- Seals the gear room in a robot's wrist: grease stays in, coolant mist stays out.
- Datum: centre of the room's round end; x runs along the room.
- Housing face, milled flat. Opening: half circle R48 about the datum, sides narrowing from ±48 at x = 0 to ±35 at x = 189, where it ends; corners R10.
- Outer edge of that face: half circle R58, sides from ±58 to ±45 at x = 197, corners R20.
- A flat cover of 3 mm aluminium, of the same outer shape, presses on it with seven M4 screws at (−53, 0), (−15, ±51), (85, ±47) and (172, ±41.5).
- Gears turn inside the opening, so nothing may hang into it. The nearest teeth pass 2.2 mm from its edge, at the end x = 189, and all that turns stays at least 1.5 mm below the housing face.
- It is renewed whenever the cover comes off.
- 200 a year, plus spares.

Grease on one side and coolant on the other call for NBR. Both faces are flat, and one is freshly milled, so a 1 mm sheet is thick enough to fill their unevenness. It is meant to close to 0.8 mm, a fifth less than its free thickness.

The ring follows the housing face exactly: its inner edge lies on the opening and its outer edge on the rim. That uses the whole width of 8 to 10 mm. Pressed to 0.8 mm, the rubber keeps its volume and swells past each edge, by 10 × 0.2 / (2 × 0.8) = 1.3 mm on the sides and 1 mm at the end. The nearest teeth pass 2.2 mm from the edge, and below the face, so they clear it. The screws pass through the ring in Ø4.5 holes, which hold it in place during fitting. Beside a hole the narrowest strip of rubber is still 2.6 mm.

The screws stand up to 100 mm apart, and the rubber is pressed least midway between them. The 3 mm cover is too thin for that. Squeezed by a fifth, the rubber pushes back with about 1 MPa, or 10 N on each mm of the ring. Under that load a strip 20 mm wide along the cover's edge would bow 10 × 100⁴ / (384 × 70,000 × 45) = 0.8 mm, four times the squeeze of 0.2 mm, so midway the ring is hardly pressed and can leak. Before the gasket is made, the cover must therefore become 6 mm thick, with screws M4x16 instead of M4x12, and the cover's designer is asked for it; it then bows 0.1 mm and leaves half the squeeze. The longer screws reach 16 − 6 − 0.8 = 9.2 mm into the housing, whose threads are 11 mm deep. A test with warm grease must show that the ring stays tight midway between the screws. The thicker cover keeps its outline and its holes, so the gasket's shape doesn't depend on it.

Laser cutting from sheet needs no die, and spares come from the same file.

CAD program (FreeCAD, mm):

```python
"""Fork gasket."""

import math
import FreeCAD as App
import Part
from FreeCAD import Vector

FOREARM = 950
CLEAR = {4: 4.5, 5: 5.5, 6: 6.6, 8: 9, 10: 11, 12: 13.5, 16: 17.5, 20: 22}  # ISO 273
ROOT_X = -748
FORK_R = 62
FORK_ROOT = FOREARM + ROOT_X
GASKET = 1
COVER_SCREWS = [(-53, 0), (-15, 51), (-15, -51), (85, 47), (85, -47), (172, 41.5), (172, -41.5)]
Z = Vector(0, 0, 1)


def outline(points):
    """The edges of a closed outline through (u, v) or (u, v, corner radius)."""
    corners, edges = [], []
    for before, p, after in zip([points[-1], *points], points, [*points[1:], points[0]]):
        c, r = Vector(p[0], p[1], 0), p[2] if len(p) > 2 else 0
        if not r:
            corners.append((c,))
            continue
        a = (Vector(before[0], before[1], 0) - c).normalize()
        b = (Vector(after[0], after[1], 0) - c).normalize()
        half = a.getAngle(b) / 2
        corners.append((c + a * (r / math.tan(half)), c + (a + b).normalize() * (r / math.sin(half) - r), c + b * (r / math.tan(half))))
    for corner, following in zip(corners, [*corners[1:], corners[0]]):
        if len(corner) > 1:
            edges.append(Part.Arc(*corner).toShape())
        edges.append(Part.LineSegment(corner[-1], following[0]).toShape())
    return edges


def gear_case(inset):
    r, half, end = FORK_R - 4 - inset, 45 - inset, FORK_ROOT - 5 - inset * 0.8
    corner = outline([(0, -r), (end, -half, 20 - inset), (end, half, 20 - inset), (0, r)])
    back = Part.Arc(Vector(0, r, 0), Vector(-r, 0, 0), Vector(0, -r, 0)).toShape()
    return Part.Wire([*[e for e in corner if e.CenterOfMass.x > 1], back])


gasket = Part.Face(gear_case(0)).extrude(Z * GASKET)
gasket = gasket.cut(Part.Face(gear_case(10)).extrude(Z * GASKET))
for x, y in COVER_SCREWS:
    gasket = gasket.cut(Part.makeCylinder(CLEAR[4] / 2, GASKET + 2, Vector(x, y, -1)))

result = gasket
Part.show(result)
```
